Slurry from stone cutting falls between the steel tubes that carry a router's table and must run off sideways. This piece is the upper half of one bay's floor: the tubes are 160 mm high and their faces 550 mm apart, and the bay is 3320 mm long between side walls. It starts at the right wall, falls 1.5° to the left, and at mid-length meets a second half, to which it is joined watertight. It also seals against tubes and wall. It holds at most 20 kg of wet grit and is hosed daily. The bed is stress-relieved with its floor welded in. 180 a year.

Grit scours paint off a floor, and bare mild steel would then rust through, so I use 304 sheet, 2 mm thick. It can be TIG welded to the mild steel tubes with 309L filler. But stress relief, at about 600 °C, draws chromium out of plain 304 along its grain boundaries, where it can then rust: the sheet must be ordered as 304L.

The section is a shallow channel, 548 mm wide outside. A full 550 mm would leave no room to lower it between tube faces 550 mm apart; at 548 mm it goes in, and the welds fill the 1 mm a side. Lips 18 mm high turn up along both long sides. They stand along the tubes, lift the seam above the running water, and stiffen the sheet along its length.

At 1.5° a half bay measures 1660.3 mm along the slope and drops 43 mm, so the whole bay's fall of 87 mm fits within the tubes' 160 mm height. The ends are plain: one butts on the wall and the other on the second half, where a lip would dam the flow. But two halves of that length would fill the 3320 mm between the walls exactly, so this one is 1.5 mm shorter, 1658.8 mm. I ask the second half's designer for the same 548 mm width and 1658.8 mm length: that leaves 1 mm for the weld to fill at each wall and between the halves. Laser cutting and two folds with a 2 mm inside radius make it. It is painted along with the bed.

The model, in CadQuery:

```python
"""Middle pan, drawn level: x runs up the slope to the right wall, from the middle of the pan's length, and z = 0 is the floor's underside."""

import math
import cadquery as cq

SHEET = 2
BED_HALF = 1850
SIDE_T = 6
SPLASH_T = 4
SIDE_BEAM = (180, 100, 8)
WALL_IN = BED_HALF - SIDE_T - SIDE_BEAM[0] - SPLASH_T
BEARER = (80, 160, 5)
BEARER_PITCH = 630
FALL = 1.5  # degrees: once in the bed, the pan falls to the left
PAN_LIP = 18
WELD_GAP = 1  # left at each edge for the weld to fill
PAN_LENGTH = (WALL_IN - PAN_LIP / 2 * math.sin(math.radians(FALL))) / math.cos(math.radians(FALL)) - 1.5 * WELD_GAP  # two halves share three gaps
MIDDLE_BAY = BEARER_PITCH - BEARER[0]

wide = MIDDLE_BAY - 2 * WELD_GAP

inside = (
    cq.Workplane("XY", origin=(0, 0, SHEET))
    .box(PAN_LENGTH, wide - 2 * SHEET, PAN_LIP - SHEET, centered=(True, True, False))
    .edges("|X and <Z")
    .fillet(SHEET)
)

result = (
    cq.Workplane("XY")
    .box(PAN_LENGTH, wide, PAN_LIP, centered=(True, True, False))
    .edges("|X and <Z")
    .fillet(2 * SHEET)
    .cut(inside)
)
```
